- Needed: 280 a year, for both sides of a laboratory bench.
- Job: close the side of the space that holds the electronics, yet let warm air pass from bench to bench and out at the line's ends.
- Datum: y from the bench's front, z from the floor.
- It lies on the inner faces of two rails that run from y = 36 to 764, centred at z = 93 and 579. M5 threads in both rails at y = 80 and 720.
- A tray's side wall is clamped over its lower edge by the same lower screws; the tray's underside is at z = 78.
- Room: face plates at y = 6 and 794, a motor unit above z = 594.
- Electronics stand on the tray, up to z = 170.
- Two cables pass to the next bench at y = 150, z = 480, in a rubber grommet for a 22 mm hole in 1.5 mm sheet.
- No load but its own weight. Buffer may drip on it.

The panel carries nothing, so inexpensive mild steel sheet does, powder coated against drips. The grommet asks for 1.5 mm. It stays flat: laser cut, no bends, and the same piece fits left and right.

It measures 720 x 511 mm. The lower edge is level with the tray's underside at 78 mm, and the upper one at 589 mm covers most of the upper rail and stays 5 mm below the motor unit.

Eighteen slots of 335 x 6 mm, in two columns of nine, give about 360 cm² of opening. The lowest begins at 177 mm, just above the electronics, where their warm air rises. Bars of 14 mm remain between the rows. Slots and grommet hole sit at the same place in every panel, so they line up with those of the next bench.

Four 5.5 mm holes take the M5 screws.

CAD program (OpenSCAD, mm):

```openscad
// Side panel.

$fn = 96;

DEPTH = 800;
BAR = 30;
PLATE = 6;
SHEET = 1.5;
DECK_Z = 635;
DECK_T = 1;
STATOR = [720, 40];  // stator depth and height
TRAY_Z = 78;
SPAN = DEPTH - 2 * (PLATE + BAR);
SIDE_Z = [TRAY_Z + BAR / 2, DECK_Z - DECK_T - STATOR[1] - BAR / 2];
SIDE_SCREW_Y = 320;
GROMMET_AT = [150, 480];
GROMMET_HOLE = 22.3;
SIDES = [-1, 1];
CLEAR = 5.5;  // M5 clearance hole

function about(size, middle = 0) = [middle - size / 2, middle + size / 2];

// A rectangle between the limits u and v, with corners of radius r.
module patch(u, v, r) {
    offset(r) offset(delta = -r)
        translate([u[0], v[0]])
            square([u[1] - u[0], v[1] - v[0]]);
}

// A centred slot along x, with its overall length and width.
module slot(length, width) {
    hull()
        for (s = SIDES)
            translate([s * (length - width) / 2, 0])
                circle(d = width);
}

SIDE_HOLES = [for (z = SIDE_Z, s = SIDES) [DEPTH / 2 + s * SIDE_SCREW_Y, z]];

rotate([90, 0, 90])
    linear_extrude(SHEET, center = true)
        difference() {
            patch(about(SPAN - 8, DEPTH / 2), [TRAY_Z, SIDE_Z[1] + 10], 2);
            for (s = SIDES, row = [-4:4])
                translate([DEPTH / 2 + s * 345 / 2, 260 + row * 20])
                    slot(335, 6);
            for (p = SIDE_HOLES)
                translate(p)
                    circle(d = CLEAR);
            translate(GROMMET_AT)  // bus and stop line pass from bench to bench
                circle(d = GROMMET_HOLE);
        }
```
